We need one pivot pin for six places in a pallet truck's lift: four link pivots and both ends of the hydraulic cylinder. Everywhere it crosses two 10 mm plates with 20 mm reamed holes and a 30 mm gap between them. A link on dry bushes, or the cylinder's 29 mm wide eye, turns in the gap. The cylinder is the worst case, 22.6 kN when its relief valve opens. Movement is slow and through small angles, thousands of times a month. The pin must not turn in the plates, because they have no bushes, and a fitter must be able to draw it for service. That makes 1,200 a year.

Bending decides the material. Held at the plates' middles, the pin sees 11.3 kN × (20 - 29/4) mm = 144 N m, which is 183 MPa in a 20 mm section. Shear is only 36 MPa. I take 42CrMo4, turned with grinding stock, induction-hardened and ground, so that the surface lasts against the bushes.

To stop it turning, the first 5 mm under the head are 20.04 mm and press into the first plate. The rest is 19.96 mm, so it slides through everything else and comes out again once the press fit is broken.

A 25 × 3 mm head stops it at one side. At the other a groove, 19 mm across and 1.3 mm wide, takes a standard circlip, 1 mm clear of the 50 mm grip. The tip has a 0.8 mm lead-in.

CAD program (build123d, mm):

```python
"""Link pin."""

from build123d import *

PLATE = 10
LUG_GAP = 30
PIN_D, PIN_PLAY, PIN_HEAD, PIN_END_PLAY = 20, 0.04, (25, 3), 1
PIN_TIP, PIN_SEAT, PIN_TIGHT = 2.4, 6, 0.04  # pressed into the first eye, so that only the bushes wear
CLIP_GROOVE = 19
CLIP_SLOT = 1.3


def turned(*profile):
    """A piece revolved about z from its (radius, z) corners."""
    with BuildPart() as piece:
        with BuildSketch(Plane.XZ):
            Polygon(*profile, align=None)
        revolve(axis=Axis.Z)
    return piece.part


LINK_GRIP = LUG_GAP + 2 * PLATE
grip = LINK_GRIP

shank, groove, (head_d, head) = (PIN_D - PIN_PLAY) / 2, grip + PIN_END_PLAY, PIN_HEAD
seat, tip = (PIN_D + PIN_TIGHT) / 2, groove + CLIP_SLOT + PIN_TIP

result = turned((0, head), (head_d / 2 - 0.5, head), (head_d / 2, head - 0.5), (head_d / 2, 0), (seat, 0), (seat, 1 - PIN_SEAT), (shank, -PIN_SEAT), (shank, -groove),
              (CLIP_GROOVE / 2, -groove), (CLIP_GROOVE / 2, -groove - CLIP_SLOT), (shank, -groove - CLIP_SLOT), (shank, 0.8 - tip), (shank - 0.8, -tip), (0, -tip))
```
